We need the roof of a camera quadcopter, which is also the battery's seat. It lies on eight posts with M3 threads. Measured from the aircraft's centre, y toward the tail: (±15.6, ±32.9), (±18.25, −103.25) and (±15.5, 102.5) mm.

A 2 kg pack is strapped on top and presses with 110 N in a hard climb, over a pad 45 mm wide that runs from y = −75 to 79. The pad has two 19 mm holes at y = −57 and 61, and cross slots 3.6 mm wide at y = −25, −7, 11 and 29, which are 21, 26, 26 and 21 mm long. Carry these through.

At the tail, two 4.5 mm battery leads, already tied down below, rise through the roof's plane near y = 105. An aerial, 5.2 mm thick there, passes the same plane near y = 121; its nut, 9.2 mm across, ends just below. At the nose, a camera lens ends at y = −103.5 and looks up to 35° above level. Inside corners can't be sharper than 1.4 mm radius. Yearly need: 5,000.

The pack's load settles the thickness. Taken as a simple beam over the 66 mm between the inner posts, 110 N spread along 154 mm gives 386 N mm. The weakest section is beside a 26 mm slot, where 19 mm of width remains. At 2 mm thick its modulus is 12.7 mm³, so it sees 30 MPa, which phenolic laminate carries. It is routed from sheet.

The plate is as wide as the pad, 45 mm, and about 224 mm long. Its tail is a fork, 18 mm wide inside and open to the rear, so the plate can come down round leads that are already tied, and leaves room for the aerial. The fork's floor is at y = 91.5, with 1.4 mm corners for the cutter.

The nose has the same idea: two round ears hold the front posts, and the notch between them goes back to y = −94, so nothing lies straight before the lens when the camera looks up. A wide lens may still see the ears at the sides. The screw holes have their lead-in on top.

The model, in OpenSCAD:

```openscad
// Top plate. Left and right are as seen from the front.

$fn = 96;

MOTOR_X = 163;
MOTOR_Y = 138;
ARM_ANGLE = 35.5;
SIDES = [-1, 1];
TOP_T = 2;
M3_CLEAR = 3.2;
LEAD_IN = 0.3;  // where a screw or shaft enters a hole
ARM_INNER_SCREW = 181;
BODY_W = 45;
NOSE_X = 18.25;
NOSE_Y = -103.25;
NOSE_EAR = 4.25;
NOSE_NOTCH_Y = -94;
TAIL_X = 15.5;
TAIL_Y = 102.5;
FORK_W = 18;
FORK_Y = 91.5;
FORK_SHOULDER = 100;
FORK_POINT = 121;
CUTTER_R = 1.4;  // least inside corner that the router leaves
PAD_Y = 2;
PAD_HOLE_D = 19;
PAD_HOLE_SPAN = 118;
PAD_SLOTS = [21, 26, 26, 21];
PAD_SLOT_W = 3.6;
PAD_SLOT_PITCH = 18;
eps = 0.01;

// x and y of a point of the rear right arm.
function on_arm(inward) =
    [MOTOR_X - inward * cos(ARM_ANGLE), MOTOR_Y - inward * sin(ARM_ANGLE)];

function four(p) = [for (side = SIDES, end = SIDES) [side * p.x, end * p.y]];

INNER_HOLES = four(on_arm(ARM_INNER_SCREW));
NOSE_HOLES = [for (side = SIDES) [side * NOSE_X, NOSE_Y]];
TAIL_HOLES = [for (side = SIDES) [side * TAIL_X, TAIL_Y]];
STANDOFFS = concat(INNER_HOLES, NOSE_HOLES, TAIL_HOLES);
NOSE_EDGE = [
    [NOSE_X - NOSE_EAR, NOSE_NOTCH_Y, CUTTER_R],
    [NOSE_X - NOSE_EAR, NOSE_Y - NOSE_EAR, 4.2],
    [BODY_W / 2, NOSE_Y - NOSE_EAR, 4.2],
];

function xy(corner) = [corner.x, corner.y];
function unit(v) = v / norm(v);

// Points of the arc of radius r that rounds corner b between a and c.
function round_corner(a, b, c, r) =
    let (
        d = unit(b - a),
        e = unit(c - b),
        turn = atan2(cross(d, e), d * e),
        s = sign(turn),
        normal = s * [-d.y, d.x],  // towards the centre of the arc
        centre = b - d * r * tan(abs(turn) / 2) + normal * r,
        start = atan2(-normal.y, -normal.x),
        steps = ceil($fn * abs(turn) / 360)
    )
    [for (i = [0:steps])
        let (angle = start + turn * i / steps)
        centre + r * [cos(angle), sin(angle)]];

// A polygon through corners [x, y, radius].
module outline(corners) {
    n = len(corners);
    polygon([
        for (i = [0:n - 1])
            each round_corner(
                xy(corners[(i + n - 1) % n]),
                xy(corners[i]),
                xy(corners[(i + 1) % n]),
                corners[i][2]
            )
    ]);
}

function both_sides(corners) = concat(
    corners,
    [for (i = [len(corners) - 1:-1:0]) [-corners[i].x, corners[i].y, corners[i][2]]]
);

PAD_HOLES = [for (end = SIDES) [0, PAD_Y + end * PAD_HOLE_SPAN / 2]];

module slot(length, width) {
    hull()
        for (side = SIDES)
            translate([side * (length - width) / 2, 0])
                circle(d = width);
}

// The holes and slots that go through both pad and top plate.
module pad_openings() {
    for (p = PAD_HOLES)
        translate(p)
            circle(d = PAD_HOLE_D);
    for (row = [0:len(PAD_SLOTS) - 1])
        translate([0, PAD_Y + (row - 1.5) * PAD_SLOT_PITCH])
            slot(PAD_SLOTS[row], PAD_SLOT_W);
}

// A screw hole through the plate, with a lead-in at the top.
module screw_hole() {
    translate([0, 0, -eps])
        cylinder(d = M3_CLEAR, h = TOP_T + 2 * eps);
    translate([0, 0, TOP_T - LEAD_IN])
        cylinder(r1 = M3_CLEAR / 2, r2 = M3_CLEAR / 2 + LEAD_IN + eps, h = LEAD_IN + eps);
}

fork = [
    [BODY_W / 2, FORK_SHOULDER, 3],
    [FORK_W / 2, FORK_POINT, 1.8],
    [FORK_W / 2, FORK_Y, CUTTER_R],
];

module plate() {
    difference() {
        linear_extrude(TOP_T)
            difference() {
                outline(both_sides(concat(NOSE_EDGE, fork)));
                pad_openings();
            }
        for (p = STANDOFFS)
            translate(p)
                screw_hole();
    }
}

plate();
```
